A robot finger needs a mount that carries its knuckle pivot on the palm frame. The pivot axis is the datum: x along it, y to the back of the hand, z to the fingertip.

The frame's top edge is at z = -8.5 and its back face at y = 4, with two M2 threads in that face at x = ±4, z = -13. The finger's foot measures 13.1 mm across its thrust faces and turns on a 2 mm dowel, 16 long, which the mount holds. From 4 mm beyond the pivot the finger is 16 wide. It bends 86° to the front. A 6.4 mm push rod moves up and down in front, on the line x = 0, y = -6.

The next finger is 16.5 mm away, centre to centre. While the finger grips, the pivot is pressed towards the frame with up to 580 N. The finger's electric lead comes down behind the pivot and must be tied here, so that it moves only above the tie. Make 900 a year, for dry rooms.

The load is 580 N on a 2 mm pin, in cheeks that must fit between the finger's foot and its 16 mm outline. Starting 6.6 mm from the middle, for 0.05 of play on each side, they can be only 1.4 thick. The pin then bears with 290 / (1.4 × 2.01) = 103 MPa. Hardened 17-4PH takes that with ease, so I mill the bracket from it.

The foot is an angle, 2 mm thick. It sits on the frame's top edge, which takes the grip's force directly; two countersunk M2 screws at the back only hold it there. Its front stops at y = -0.5, clear of the push rod.

Round the pivot the cheeks have a radius of 3.5 mm, which stays 0.5 inside the finger's shoulder at every angle. Below it they lean back, to stand on the angle.

A small bridge on the back, with a 2.5 mm hole, takes the lead's tie.

CAD program (CadQuery, mm):

```python
"""Knuckle bracket."""

import math
import cadquery as cq

SIDES = (-1, 1)
PIN = 2
M16 = 1.6
M2 = 2
M25 = 2.5
CLEAR = {M16: 1.8, M2: 2.2, M25: 2.7}
SUNK_HEAD = {M16: 3, M2: 4.5, M25: 5.6}  # ISO 7046 and ISO 10642
FINGER_W = 16
CHEEK_X = 6.6
SEAT_Z, BRACKET_T, BRACKET_BACK, BRACKET_TAIL, BRACKET_R = -8.5, 2, 4, -16.5, 3.5
BRACKET_SCREW = (4, -13)
TIE_BRIDGE, TIE_Z, TIE_HOLE = (2, 3.6, 5), -9.5, 2.5  # on a bracket's back, for the finger's lead


def tangent_point(u, v, radius, side):
    """Where a tangent from (u, v) touches a circle round the origin; side 1 is anticlockwise of the point."""
    angle = math.atan2(v, u) + side * math.acos(radius / math.hypot(u, v))
    return radius * math.cos(angle), radius * math.sin(angle)


def bracket_foot(half, front):
    """An angle that sits on the frame's top edge and is screwed to its back."""
    back, top = BRACKET_BACK + BRACKET_T, SEAT_Z + BRACKET_T
    foot = (
        cq.Workplane("YZ")
        .polyline([(front, SEAT_Z), (BRACKET_BACK, SEAT_Z), (BRACKET_BACK, BRACKET_TAIL), (back, BRACKET_TAIL), (back, top), (front, top)])
        .close()
        .extrude(half, both=True)
        .copyWorkplane(cq.Workplane("ZX", origin=(0, back, 0)))
        .pushPoints([(BRACKET_SCREW[1], side * BRACKET_SCREW[0]) for side in SIDES])
        .cskHole(CLEAR[M2], SUNK_HEAD[M2], 90)
    )
    wide, high, long = TIE_BRIDGE
    bridge = (
        cq.Workplane("XY")
        .box(wide, high, long)
        .edges("|Y")
        .fillet(0.5)
        .translate((0, back + high / 2, TIE_Z))
    )
    lead = (
        cq.Workplane("YZ")
        .center(back + 0.15 + TIE_HOLE / 2, TIE_Z)
        .circle(TIE_HOLE / 2)
        .extrude(wide, both=True)
    )
    return foot.union(bridge.cut(lead))


front, back, top = -0.5, BRACKET_BACK + BRACKET_T, SEAT_Z + BRACKET_T
cheek = (
    cq.Workplane("YZ", origin=(CHEEK_X, 0, 0))
    .moveTo(front, top)
    .lineTo(back, top)
    .lineTo(*tangent_point(back, top, BRACKET_R, 1))
    .threePointArc((0, BRACKET_R), tangent_point(front, top, BRACKET_R, -1))
    .close()
    .extrude(FINGER_W / 2 - CHEEK_X)
)
pin = cq.Workplane("YZ").circle(PIN / 2).extrude(FINGER_W / 2, both=True)

bracket = (
    bracket_foot(FINGER_W / 2, front)
    .union(cheek)
    .union(cheek.mirror("YZ"))
    .cut(pin)
)

result = bracket
```
